Inside an optical transceiver a fibre ferrule must stay pressed against a lens block with 4 to 12 N for the product's life, and this part does the pressing. Taking the block's ferrule face as x 0 and the circuit board as z 0, the block is 8 long, 7.8 wide and 3.6 high, with a ledge at its far end whose underside is at z 1.75 over a wall at x 7.5. The block's top edge at that end has a 0.7 chamfer, which leads the part on. The ferrule ends at x -4 in a collar 7 wide and 3 high, centred on z 1.65, and a 3.1 wide ribbon leaves its middle. The housing's floor is at z 4.35 and its sides at y ±4.15; the part goes on from above after the ferrule, and 100,000 are needed a year.

Only 0.75 is free over the block, so a thin strip spring goes across the top: stainless 301, 0.2 thick and 7.6 wide, stamped and formed.

Both legs lean in by 25 degrees toward the board. Their upper bends stay clear of the ferrule, and only the knee, 1.2 above the board, presses on the collar's back. Unloaded, the rounded knee stands about 0.2 inside the collar's place. Whether this gives 4 to 12 N is to be tested.

The other knee snaps under the block's ledge, which keeps the clip from lifting. Below the knees both ends flare out by 0.4, so the clip spreads itself as it is pushed down.

A 3.5 wide fork in the front leg passes the ribbon with 0.2 on each side. The two prongs press beside it, one on each side of the fibres.

The part in FreeCAD (millimetres):

```python
"""Ferrule clip."""

from math import radians, tan
import FreeCAD as App
import Part
from FreeCAD import Vector

HEIGHT = 8.5
MT_SHORT = 4
LENS = (8, 7.8, 3.6)
CLIP_T, CLIP_R, CLIP_HALF, CLIP_FORK, CLIP_BITE = 0.2, 0.8, 3.8, 1.75, 0.3
CLIP_LEG, CLIP_LEAN, CLIP_FLARE, BARB = 2.5, 25, (0.4, 0.8), 0.4  # the lean keeps the bend off the ferrule's collar, so that only the knee presses
CLIP_FORK_X = 1.5 - MT_SHORT


def parallel(points, distance):
    """The line through these points, moved to its left, with sharp corners."""
    normals = [(b - a).normalize().cross(Vector(0, 1, 0)) for a, b in zip(points, points[1:])]
    pairs = zip(normals[:1] + normals, normals + normals[-1:])
    return [p + (m + n) * (distance / (1 + m.dot(n))) for p, (m, n) in zip(points, pairs)]


def clip_path():
    """The clip's middle line (x, z), in the lens block's coordinates."""
    z, knees = LENS[2] + CLIP_T / 2, (-MT_SHORT - CLIP_T / 2 + CLIP_BITE, LENS[0] - BARB)
    legs = [[Vector(x + s * CLIP_FLARE[0], 0, z - CLIP_LEG - CLIP_FLARE[1]),
             Vector(x, 0, z - CLIP_LEG),
             Vector(x + s * CLIP_LEG * tan(radians(CLIP_LEAN)), 0, z)]
            for x, s in zip(knees, (-1, 1))]
    return legs[0] + legs[1][::-1]


def round_bends(body, corners, radius):
    """Fillet the edges that run along y through these corners (x, z)."""
    edges = [min(body.Edges, key=lambda e: e.CenterOfMass.distanceToPoint(corner)) for corner in corners]
    return body.makeFillet(radius, edges)


outer = parallel(clip_path(), CLIP_T / 2)
inner = parallel(clip_path(), -CLIP_T / 2)

profile = Part.Face(Part.makePolygon(outer + inner[::-1] + outer[:1]))
profile.translate(Vector(0, -CLIP_HALF, 0))
part = profile.extrude(Vector(0, 2 * CLIP_HALF, 0))

# the knees bend the other way from the top corners; the hollow sides come first, as the strip is thin
part = round_bends(part, [outer[1], inner[2], inner[3], outer[4]], CLIP_R)
part = round_bends(part, [inner[1], outer[2], outer[3], inner[4]], CLIP_R + CLIP_T)

# fork round the ribbon
fork = Part.makeBox(CLIP_FORK_X + 2 * MT_SHORT, 2 * CLIP_FORK, HEIGHT, Vector(-2 * MT_SHORT, -CLIP_FORK, 0))

result = part.cut(fork)
Part.show(result)
```
